Between two belts of a robot's tool drive runs a short upright shaft. A large wheel drives it at its lower end, and it drives a belt at its upper end. Datum: underside of the lower bearing; z up, mm.
- Bearings: 17 bore, 12 wide, at z 0 and z 17.
- Spacer between their inner rings: 17.1 bore, 23 outside, from z 12 to 17.
- Wheel: 17 bore, hub from z −17 to 0, with a 5 x 5 x 14 key.
- Upper belt: AT5, 25 wide, z 32 to 57, on 18 teeth; pull 500 N.
- Two loose flanges guide that belt: 17 bore, 2.5 thick, from z 29 and z 57.5.
- Torque 7.2 N m, reversing at every move; no play is allowed between wheel and belt.
- 3,000 a year.

Eighteen teeth give a tip diameter of only 27.4 mm. A separate pinion on a 17 mm shaft would keep about 2 mm of metal over its keyway, so the teeth are cut into the shaft itself. It is turned from C45 bar and hobbed, and the bearing seat is ground.

The grooves are 1.2 mm deep, as an AT5 belt's teeth are 1.2 mm high, and their floors are 2.5 mm wide. In grooves of 1.1 mm the teeth would stand on the floors and hold the belt 0.1 mm off the tips, where each pitch is 0.035 mm too long for it. The pulley at the belt's other end has grooves 1.1 mm deep, and its designer is asked to make them 1.2 mm too.

The toothed part is 26 mm wide. Its lower shoulder rests on the first flange, which rests on the upper bearing's inner ring.

A key alone would rattle when the torque reverses. Both ends therefore have an M6 thread, 15 mm deep, and stop 0.5 mm short of the hub and of the upper flange. A washer under each screw can then press on these and clamp wheel, inner rings, spacer and flanges into one stack, so friction carries the torque. The key seat remains as a backup.

At the upper bearing 500 N × 21.5 mm bends the 17 mm section with 22 MPa.

CAD program (CadQuery, mm):

```python
"""Idler shaft.

z = 0 is its lower end, 16.5 mm below the underside of the lower bearing. HIGH_TEETH_Z, IDLER_BEARINGS and PINION_Z are heights
above the robot's table, which lies 255 mm below that underside.
"""

import math
import cadquery as cq


def pitch_d(teeth, belt):
    return teeth * belt["pitch"] / math.pi


def tip_d(teeth, belt):
    return round(pitch_d(teeth, belt) - 2 * belt["cord"], 2)


PITCH = {3: 0.5, 4: 0.7, 5: 0.8, 6: 1, 8: 1.25}
TAP_DRILL = {3: 2.5, 4: 3.3, 5: 4.2, 6: 5, 8: 6.8}
EDGE = 0.5
AT5 = dict(pitch=5, cord=0.61, root=2.5, tip=0.4, back=1.5)
GROOVE_DEPTH, GROOVE_FLANK = 1.2, 25  # as deep as an AT5 belt's teeth are high
PINION_TEETH = 18
HIGH_TEETH_Z = 286.5
HIGH_FACE = 26
B6203 = (17, 40, 12, 24.4)
IDLER_BEARINGS = (255, 272)
PINION_Z, PINION_SCREW_DEPTH, PINION_KEY = 238.5, 15, (5, 5.5, 1.5, 15.5)  # DIN 6885 key: width, radius of its seat, from, to
PINION_FACE, PINION_HUB = HIGH_TEETH_Z - PINION_Z, HIGH_TEETH_Z - IDLER_BEARINGS[1] - B6203[2]
PINION = [(B6203[0], 0, PINION_FACE), (tip_d(PINION_TEETH, AT5), PINION_FACE, PINION_FACE + HIGH_FACE), (B6203[0], PINION_FACE + HIGH_FACE, PINION_FACE + HIGH_FACE + PINION_HUB - 0.5)]


def disc(d, z0, z1):
    """A turned disc with its edges chamfered."""
    return (
        cq.Workplane("XY", origin=(0, 0, z0))
        .circle(d / 2)
        .extrude(z1 - z0)
        .faces("<Z or >Z")
        .edges()
        .chamfer(EDGE)
    )


def tapped_hole(size, depth):
    """A hole down from z = 0, with its pilot drill's run-on and point."""
    pilot = TAP_DRILL[size]
    end = -depth - 3 * PITCH[size]
    return (
        cq.Workplane("XZ")
        .polyline([(0, 1), (size / 2, 1), (size / 2, -depth), (pilot / 2, -depth), (pilot / 2, end), (0, end - 0.3 * pilot)])
        .close()
        .revolve(360, (0, 0, 0), (0, 1, 0))
    )


def grooves(teeth, belt, z0, z1):
    """Grooves of the belt's tooth form, with rounded tips."""
    tip = tip_d(teeth, belt) / 2
    half, reach = belt["root"] / 2, GROOVE_DEPTH + 0.1
    wide = half + reach * math.tan(math.radians(GROOVE_FLANK))
    plane = cq.Workplane("XY", origin=(0, 0, z0))

    # A belt's tooth, from its tip along +x
    root = tip - GROOVE_DEPTH
    belt_tooth = (
        plane.polyline([(root, -half), (root + reach, -wide), (root + reach, wide), (root, half)])
        .close()
        .extrude(z1 - z0)
    )
    wheel = plane.circle(tip).extrude(z1 - z0)
    for i in range(teeth):
        wheel = wheel.cut(belt_tooth.rotate((0, 0, 0), (0, 0, 1), i * 360 / teeth))
    wheel = (
        wheel.edges("|Z")
        .filter(lambda e: math.hypot(e.Center().x, e.Center().y) > tip - 0.01)
        .fillet(belt["tip"])
    )
    return plane.circle(tip + 1).extrude(z1 - z0).cut(wheel)


def key_seat(key, reach):
    """A round-ended key's seat, along z on the +x side."""
    width, floor, z0, z1 = key
    return (
        cq.Workplane("YZ", origin=(floor, 0, (z0 + z1) / 2))
        .slot2D(z1 - z0, width, 90)
        .extrude(reach)
    )


length = PINION[-1][2]
screw_hole = tapped_hole(6, PINION_SCREW_DEPTH)

shaft = (
    disc(B6203[0], 0, length)
    .union(disc(*PINION[1]))
    .cut(grooves(PINION_TEETH, AT5, *PINION[1][1:]))
    .cut(key_seat(PINION_KEY, 4))
    .cut(screw_hole.rotate((0, 0, 0), (1, 0, 0), 180))
    .cut(screw_hole.translate((0, 0, length)))
)

result = shaft
```
